Please design the floor plate of a small rail vehicle's chassis. Measure x forward from the trailer's front wall and y from the centreline.

It lies on two 6 mm side plates with outer faces at y ±169, between two posts with inner faces at y ±210, x 100 to 190. A sheet cover stands round its edge: rear x 85, sides y ±198, front x 295, corners cut from (245, ±198) to (295, ±143).

On top: an oil cooler with a 92 mm square core at (232, 90), blowing down, M5 screws at x 188 and 276, y 35 and 145; a battery strap with M5 screws at (152, 135) and (152, −105). Below: a drive motor pulling 2.2 kN along x and a coupling pulling 1.5 kN. The motor's hose nuts, at x 208 and y 0, −30 (22 across flats) and −57 (17), come up to the plate and shift 10 mm back and 2 forward. Humid air. 30 a year.

This plate ties sides, posts, motor mount and coupling together, so it is one flat piece of S235, laser-cut, welded in and powder-coated with the chassis. Its outline follows the cover, but runs out to y ±210 so that its edges meet the posts.

It is 5 mm thick. That gives the M5 screws six turns of thread in the plate itself, so the cooler and the battery strap need no nuts underneath.

Two openings are cut. The one under the cooler is 88 mm square, which leaves a 2 mm ledge under each side of the core and lets the air out downward. The hose opening is 42 × 88 mm. A 22 mm nut measures 25.4 mm over its corners and moves 12 mm as the chain is tightened, 37.4 mm in all, so about 2 mm stays free at each end. Rounded corners keep both openings from starting cracks.

The model, in build123d:

```python
"""Deck."""

import functools
import math
from build123d import *

AXLE_X = 640
AXLE_Z = 100
TREAD_D = 100
RAIL_Z = AXLE_Z - TREAD_D / 2
BELLY_Z = RAIL_Z + 10  # what lies between the treads clears the cross pipe at the rail's end
DECK_T = 5
POST_Y = 230
POST_W = 40
POST_IN = POST_Y - POST_W / 2
CHAIN_C = 447.6
SAE_R = 46
CHAIN_TAKE_UP = (-10, 2)
MOTOR_Y, MOTOR_Z = -85, BELLY_Z + SAE_R
CHAIN_FALL = math.degrees(math.asin((MOTOR_Z - AXLE_Z) / CHAIN_C))
MOTOR_X = AXLE_X - CHAIN_C * math.cos(math.radians(CHAIN_FALL))
MOTOR_PORTS = [(16, 55), (16, 85)]
MOTOR_LEAK = (16, 28)
TANK_REAR = 85
TANK_CORNER = 245
TANK_FRONT = 295
TANK_NOSE_Y = 143
COOLER = (232, 90)
COOLER_CORE = 92
COOLER_SCREWS = [(x, y) for x in (-44, 44) for y in (-55, 55)]
BATTERY_X = 138
BATTERY_Y = 15
STRAP_X = BATTERY_X + 14
STRAP_SCREW_Y = 120
CUT = Mode.SUBTRACT
SIDES = (-1, 1)
piece = functools.cache


def sin(degrees):
    return math.sin(math.radians(degrees))


def tan(degrees):
    return math.tan(math.radians(degrees))


def outline(*points):
    """A face through corners (x, y), or (x, y, radius) where the corner is rounded."""
    at, turns = [Vector(p[0], p[1]) for p in points], []
    for k, p in enumerate(points):
        if len(p) > 2 and p[2]:
            a, b = (at[k - 1] - at[k]).normalized(), (at[(k + 1) % len(at)] - at[k]).normalized()
            half = a.get_angle(b) / 2
            turns.append([at[k] + a * p[2] / tan(half), at[k] + (a + b).normalized() * p[2] * (1 / sin(half) - 1), at[k] + b * p[2] / tan(half)])
        else:
            turns.append([at[k]])
    edges = []
    for here, ahead in zip(turns, turns[1:] + turns[:1]):
        if len(here) == 3:
            edges.append(Edge.make_three_point_arc(*here))
        if (ahead[0] - here[-1]).length > 1e-6:
            edges.append(Edge.make_line(here[-1], ahead[0]))
    return Face(Wire(edges))


def holes(d, *points):
    with Locations(*points):
        Circle(d / 2, mode=CUT)


def tank_plan(side_y):
    return outline((TANK_REAR, -side_y, 4), (TANK_CORNER, -side_y, 4), (TANK_FRONT, -TANK_NOSE_Y, 4),
                   (TANK_FRONT, TANK_NOSE_Y, 4), (TANK_CORNER, side_y, 4), (TANK_REAR, side_y, 4))


@piece
def make_deck():
    with BuildPart() as deck:
        with BuildSketch():
            add(tank_plan(POST_IN))
            holes(5, *[(STRAP_X, BATTERY_Y + s * STRAP_SCREW_Y) for s in SIDES])
            with Locations((MOTOR_X + MOTOR_PORTS[0][0] + sum(CHAIN_TAKE_UP) / 2, MOTOR_Y + (MOTOR_LEAK[1] + MOTOR_PORTS[1][1]) / 2)):
                RectangleRounded(42, 88, 12, mode=CUT)  # the motor's hoses
            with Locations(COOLER):
                RectangleRounded(COOLER_CORE - 4, COOLER_CORE - 4, 8, mode=CUT)  # the cooler's air
                holes(5, *COOLER_SCREWS)
        extrude(amount=DECK_T)
    return deck.part


result = make_deck()
```
